This is the front left corner of a welding cart's cabinet, seen from above, measured from the front plane, the left side plane and the cabinet's underside. The door opening begins 84 mm in from the side. A top cap, its underside 753 mm up, has its corner cut off 42 mm along the front and 48 mm along the side. The side panel begins 117 mm back. Frame rails end 57 mm back, with their outer faces 2 mm inside the side plane. A push-bar bracket bolts to the front 67 mm from the side, with two M6 screws at 721 and 741 mm, into a tapped plate behind the skin. It brings 200 N rearward, 33 mm nearer the door. 200 are made yearly.

The corner has to be skin, door jamb and handle mount in one. A single 2 mm S235 sheet does this, laser cut with its holes and folded three times. At 200 a year that needs no special tooling.

From the door, the section is a 20 mm return, a 42 mm front face, the sloping corner and a side that runs to 115 mm back. The return stiffens the edge next to the bracket, where 200 N at 33 mm gives 6.6 Nm of twist. The side laps 58 mm over the frame rails for welding, and stops 2 mm short of the panel.

The bracket holes are 7.5 mm for M6, so the tapped plate behind sets the position and the skin doesn't bind. The post is 753 mm long, which brings it up to the underside of the cap.

The part in CadQuery (millimetres):

```python
"""Left post. x and y run from the middle of the cart, with its front at y = -525 and its left side at x = -350; z runs up from the cabinet's underside."""

import cadquery as cq

CART_W = 700
CART_L = 1050
BASE_Z = 130
HEAD_Z = 885
HEAD_T = 115
SHEET_T = 2
CORNER_X, CORNER_Y = 42, 48
DOORWAY, POST_RETURN = 266, 20
SIDE, END = CART_W / 2, CART_L / 2
HEAD_Y = END - HEAD_T
POST_SCREW_X = 283
BAR_Z = 861
BRACKET_SCREW_PITCH = 20


def folded(line, t, height):
    """Upright sheet that lies to the left of the line, bent to an inside radius of its thickness."""
    line = [cq.Vector(*p) for p in line]
    ways = [(b - a).normalized() for a, b in zip(line, line[1:])]
    lefts = [cq.Vector(-w.y, w.x) for w in ways]
    other = [p + (a + b) * (t / (1 + a.dot(b))) for p, a, b in zip(line, [lefts[0], *lefts], [*lefts, lefts[-1]])]
    outline = [(p.x, p.y) for p in [*line, *reversed(other)]]
    sheet = cq.Workplane("XY").polyline(outline).close().extrude(height)
    for k in range(1, len(line) - 1):
        outer, inner = (line[k], other[k]) if ways[k - 1].cross(ways[k]).z > 0 else (other[k], line[k])
        for corner, radius in ((inner, t), (outer, 2 * t)):
            middle = (corner.x, corner.y, height / 2)
            sheet = sheet.edges(cq.selectors.NearestToPointSelector(middle)).fillet(radius)
    return sheet


def post(height, holes, d):
    """Right-hand corner post at the door end."""
    line = [(DOORWAY, POST_RETURN - END), (DOORWAY, -END), (SIDE - CORNER_X, -END), (SIDE, CORNER_Y - END), (SIDE, -HEAD_Y)]
    screws = (
        cq.Workplane("XZ", origin=(0, -END, 0))
        .pushPoints([(POST_SCREW_X, z) for z in holes])
        .circle(d / 2)
        .extrude(-SHEET_T)
    )
    return folded(line, SHEET_T, height).cut(screws)


BRACKET_SCREW_ZS = [BAR_Z + s * BRACKET_SCREW_PITCH / 2 for s in (-1, 1)]


def make_right_post():
    return post(HEAD_Z - SHEET_T - BASE_Z, [z - BASE_Z for z in BRACKET_SCREW_ZS], 7.5)


def make_left_post():
    return make_right_post().mirror("YZ")


result = make_left_post()
```
